- Closes the underside of a toy aircraft's battery pack, so that the cell can be reached only with a screwdriver.
- It is the lowest face of the body: if the legs splay in a 1 m fall, it strikes the floor first.
- Datum: pack centre on the joint with the case, z up.
- Case: outline 22 x 41.6 mm, corners 1.4, walls 0.9. Ears 4 mm wide run across it at y ±13.
- Screws: four, 1.4 x 5 mm, at (±12.4, ±13), driven from below; heads 2.7 across and 1.15 high. They need about 3 mm of thread in the case.
- Cell: 18 x 32 mm, underside at z -1.2, on a 0.5 mm adhesive pad.
- Floor under the standing craft: z -9.5; keep at least 5 mm clear.
- Yearly need: 100,000.

Because this face may hit the floor, I make it stouter than a plain cover: ABS with 1.1 mm side walls and a 1.3 mm bottom. Twelve lengthwise grooves, 0.4 mm deep, still leave 0.9 mm under the cell.

The tray is 3 mm deep, which puts its flat inner floor just where the pad and cell need it and leaves 6.5 mm of air below the bottom. The heads seat 1.7 mm below the joint, so a 5 mm screw has 3.3 mm left for the case. Each head sits in a well only 0.3 mm deep; a deeper one would need a taller rim, only 0.5 mm thick. The heads end 2.85 mm below the joint, 0.15 mm higher than the bottom, so in a flat fall the bottom strikes first. With seats 0.2 mm lower they would end 0.05 mm below the bottom and strike before it does.

Lips in the four corners stand 1 mm above the joint and fit inside the case wall with 0.1 mm of play. They line the halves up before any screw goes in. The piece draws straight from a two-plate tool.

The model, in FreeCAD:

```python
"""Battery lid, z up. The origin lies on the floor under the standing craft; the brief's datum is at (0, -0.5, 9.5)."""

import math

import FreeCAD as App
import Part
from FreeCAD import Vector

WALL = 0.9
STOUT_WALL = 1.1  # the lid's side walls, which may take the knock of a fall
DRAFT = 1.0
PLAY = 0.1
PACK_Z = 6.5
PACK_SEAM_Z = 9.5
CLEAR_D = 1.6
WELL_D = 2.9
PACK_W, PACK_L, PACK_Y, PACK_CORNER = 22, 41.6, -0.5, 1.4
LID_T = 1.3
GROOVES, GROOVE_PITCH, GROOVE_W, GROOVE_L, GROOVE_DEPTH = 12, 1.65, 1.25, 39, 0.4
GROOVE_FLANK = 35
BAR_W, BAR_Y, BARRED = 0.3, 18.3, 4  # a bar crosses each end of the middle grooves
EAR_X = 12.4
EAR_Y = 13
EAR_D = 4
PACK_SEAT_Z = PACK_Z + 1.3  # the screw heads, 1.15 high, end above the bottom
EAR_WELL = 0.3
LIP_H, LIP_L = 1, 2.2

UP = Vector(0, 0, 1)


def joined(arcs):
    """A closed wire of anticlockwise arcs with straight lines between them."""
    edges = []
    for arc, following in zip(arcs, arcs[1:] + arcs[:1]):
        edges += [arc, Part.makeLine(arc.Vertexes[-1].Point, following.Vertexes[0].Point)]
    return Part.Wire(edges)


def pack_plan(z, inset=0, draft=0):
    radius = max(PACK_CORNER - inset, 0.3)
    x, y = PACK_W / 2 - inset - radius, PACK_L / 2 - inset - radius
    corners = [(x, y, 0), (-x, y, 90), (-x, -y, 180), (x, -y, 270)]
    return joined([
        Part.makeCircle(radius - draft, Vector(cx, PACK_Y + cy, z), UP, start, start + 90)
        for cx, cy, start in corners
    ])


def ear_plan(y, z, draft=0):
    radius = EAR_D / 2 - draft
    return joined([
        Part.makeCircle(radius, Vector(EAR_X, PACK_Y + y, z), UP, -90, 90),
        Part.makeCircle(radius, Vector(-EAR_X, PACK_Y + y, z), UP, 90, 270),
    ])


def ear_places(z):
    return [Vector(x, PACK_Y + y, z) for x in (-EAR_X, EAR_X) for y in (-EAR_Y, EAR_Y)]


def drawn_in(height, angle=DRAFT):
    return height * math.tan(math.radians(angle))


def drafted_pack(bottom_z, inset=0):
    top = pack_plan(PACK_SEAM_Z, inset)
    bottom = pack_plan(bottom_z, inset, drawn_in(PACK_SEAM_Z - bottom_z))
    return Part.makeLoft([bottom, top], True, True)


def drafted_ears(y):
    bottom_z = PACK_SEAT_Z - EAR_WELL
    top = ear_plan(y, PACK_SEAM_Z)
    bottom = ear_plan(y, bottom_z, drawn_in(PACK_SEAM_Z - bottom_z))
    return Part.makeLoft([bottom, top], True, True)


def groove(x, y_min, y_max):
    wires = []
    for height in (0, GROOVE_DEPTH):
        inset = drawn_in(height, GROOVE_FLANK)
        x0, x1 = x - GROOVE_W / 2 + inset, x + GROOVE_W / 2 - inset
        y0, y1 = PACK_Y + y_min + inset, PACK_Y + y_max - inset
        z = PACK_Z + height
        wires.append(Part.makePolygon([
            Vector(x0, y0, z), Vector(x1, y0, z), Vector(x1, y1, z), Vector(x0, y1, z), Vector(x0, y0, z)
        ]))
    return Part.makeLoft(wires, True, True)


floor_z = PACK_Z + LID_T
lid = drafted_pack(PACK_Z)
lid = lid.makeFillet(0.3, [e for e in lid.Edges if e.CenterOfMass.z < PACK_Z + 0.01])
lid = lid.multiFuse([drafted_ears(y) for y in (-EAR_Y, EAR_Y)]).removeSplitter()
lid = lid.cut(drafted_pack(floor_z, STOUT_WALL))

# A lip in each corner locates the case
lip_height = PACK_SEAM_Z + LIP_H - floor_z
lips = Part.Face(pack_plan(floor_z, WALL + PLAY)).extrude(UP * lip_height)
lips = lips.cut(Part.Face(pack_plan(floor_z, WALL + STOUT_WALL)).extrude(UP * lip_height))
for width, length in (
    (PACK_W, PACK_L - 2 * (WALL + LIP_L)),
    (PACK_W - 2 * (WALL + LIP_L), PACK_L),
):
    corner = Vector(-width / 2, PACK_Y - length / 2, floor_z)
    lips = lips.cut(Part.makeBox(width, length, lip_height, corner))
lid = lid.fuse(lips).removeSplitter()

grooves = []
for i in range(GROOVES):
    x = (i - (GROOVES - 1) / 2) * GROOVE_PITCH
    if abs(x) < BARRED * GROOVE_PITCH / 2:
        grooves += [
            groove(x, -GROOVE_L / 2, -BAR_Y - BAR_W / 2),
            groove(x, -BAR_Y + BAR_W / 2, BAR_Y - BAR_W / 2),
            groove(x, BAR_Y + BAR_W / 2, GROOVE_L / 2),
        ]
    else:
        grooves.append(groove(x, -GROOVE_L / 2, GROOVE_L / 2))
lid = lid.cut(grooves)

for place in ear_places(PACK_Z):
    lid = lid.cut(Part.makeCylinder(WELL_D / 2, PACK_SEAT_Z - PACK_Z, place))
    lid = lid.cut(Part.makeCylinder(CLEAR_D / 2, PACK_SEAM_Z - PACK_Z, place))

result = lid.removeSplitter()
Part.show(result)
```
